Under each end of a test table a toothed belt runs beside the end rail, open to fingers and falling glass. Measure x inward from the rail's inner face, z up from its underside and y from the table's middle. The belt drive fills x 0 to 64 and, at its shaft's bearing, comes down to z 2.5. The deck's underside is at z 85; bars 60 mm wide cross at y ±360 with their undersides at z 60. A 20 mm shaft crosses at z 30 and y 560, on the left at one end of the table and on the right at the other. The side rails leave 1,260 mm between them. A downward slot for M4 nuts runs along the rail at x -30, but leg brackets fill it up to y ±88 and beyond ±572, and sockets need y 147 to 253 free. Forty guards are needed a year, with only light knocks to bear.

Two sides need closing, the bottom and the inner one, so a single fold does it. I take 2 mm 5052-H32 sheet, which is laser-cut and bends without cracking at a 2 mm inner radius.

The floor lies against the rail's underside, 2.5 mm below the drive. The wall's inner face stands at x 69, 5 mm clear of the drive, and rises to z 83, just under the deck. At 1,256 mm the guard fits in with 2 mm to spare at each end.

Notches in the wall pass the two bars and the shaft. The shaft's notch is cut at both ends, although each guard uses only one, so the same piece fits either end of the table. Left open, these notches let fingers in: up to the deck, the used one leaves a hole 24 mm wide and 45 mm high above the shaft, and the unused one a hole of 24 by 67 mm, with the drive 5 mm behind the wall. So the wall has holes for two M4 self-clinching nuts at each shaft notch, 19 mm either side of its middle at z 62. They take a 50 mm wide plate of the same sheet once the guard is up, from z 42 to 83 over the shaft and from z 10 to 83 over the unused notch. No gap left round the shaft then passes a rod over 6 mm thick, which keeps fingers out.

The two plates are pieces of their own, and I ask for one of each with every guard: 41 and 73 mm high, with two 4.5 mm holes 38 mm apart, 21 mm below the top edge. The nuts are pressed in from the drive's side and stand 2 mm proud there. The plates' M4 screws are 6 mm long, so they end level with the nuts, 3 mm short of the drive.

The floor reaches under the rail only in four tabs, at y ±92 to ±136 and ±260 to ±550. They miss brackets and sockets, and carry six M4 screws. The outer edges are broken by 0.3 mm for the hand.

The model, in build123d:

```python
"""Belt guard. z = 0 is the floor's lower face, 2 mm below the rail's underside. The cut edges of its outside are broken by 0.3 mm, which is not drawn."""

from build123d import *

XN = (-1, 0, 0)
YN = (0, -1, 0)
UP = (0, 0, 1)
SIDES = (-1, 1)
CLEAR = {3: 3.4, 4: 4.5, 5: 5.5, 6: 6.6, 8: 9}
PROFILE = 60
HALF = PROFILE / 2
TABLE_W = 1380
CROSS_L = TABLE_W - 2 * PROFILE
BATTEN_Y = 360
SHAFT_D = 20
SHAFT_Y = 560
GUARD_T, GUARD_W, GUARD_H, GUARD_L = 2, 67, 81, CROSS_L - 4
GUARD_TABS, GUARD_SCREW_YS = ((114, 44), (405, 290)), [s * y for s in SIDES for y in (114, 300, 510)]
COVER_NUT_HOLE, COVER_NUT_Y, COVER_NUT_H = 5.4, 19, 60  # M4 self-clinching nuts for the notches' cover plates: hole, distance from the notch's middle, height over the bend
GUARD_WALL = Plane((GUARD_W + 2 * GUARD_T, 0, 2 * GUARD_T), x_dir=UP, z_dir=XN)


def guard_floor():
    """Its tabs reach under the end rail, and leave room for the middle leg and the cabinet's sockets."""
    with BuildSketch() as floor:
        Rectangle(GUARD_W, GUARD_L, align=(Align.MIN, Align.CENTER))
        for y, wide in GUARD_TABS:
            with GridLocations(0, 2 * y, 1, 2):
                RectangleRounded(PROFILE + 40, wide, 6)
        with Locations(*[(-HALF, y) for y in GUARD_SCREW_YS]):
            Circle(CLEAR[4] / 2, mode=Mode.SUBTRACT)
    return floor.sketch


def guard_wall():
    """x runs up from the bend; the notches pass the battens and, at either end, the cross shaft."""
    with BuildSketch() as wall:
        Rectangle(GUARD_H, GUARD_L, align=(Align.MIN, Align.CENTER))
        for y, wide, low in ((BATTEN_Y, PROFILE + 4, PROFILE - 3), (SHAFT_Y, SHAFT_D + 4, HALF - SHAFT_D / 2 - 4)):
            with Locations((GUARD_H, -y), (GUARD_H, y)):
                RectangleRounded(2 * (GUARD_H - low), wide, 3, mode=Mode.SUBTRACT)
        with Locations(*[(COVER_NUT_H, end * SHAFT_Y + s * COVER_NUT_Y) for end in SIDES for s in SIDES]):
            Circle(COVER_NUT_HOLE / 2, mode=Mode.SUBTRACT)
    return wall.sketch


with BuildPart() as guard:
    extrude(guard_floor(), GUARD_T)
    revolve(guard.faces().sort_by(Axis.X)[-1], Axis((GUARD_W, 0, 2 * GUARD_T), YN), 90)
    extrude(GUARD_WALL * guard_wall(), GUARD_T)

result = guard.part
```
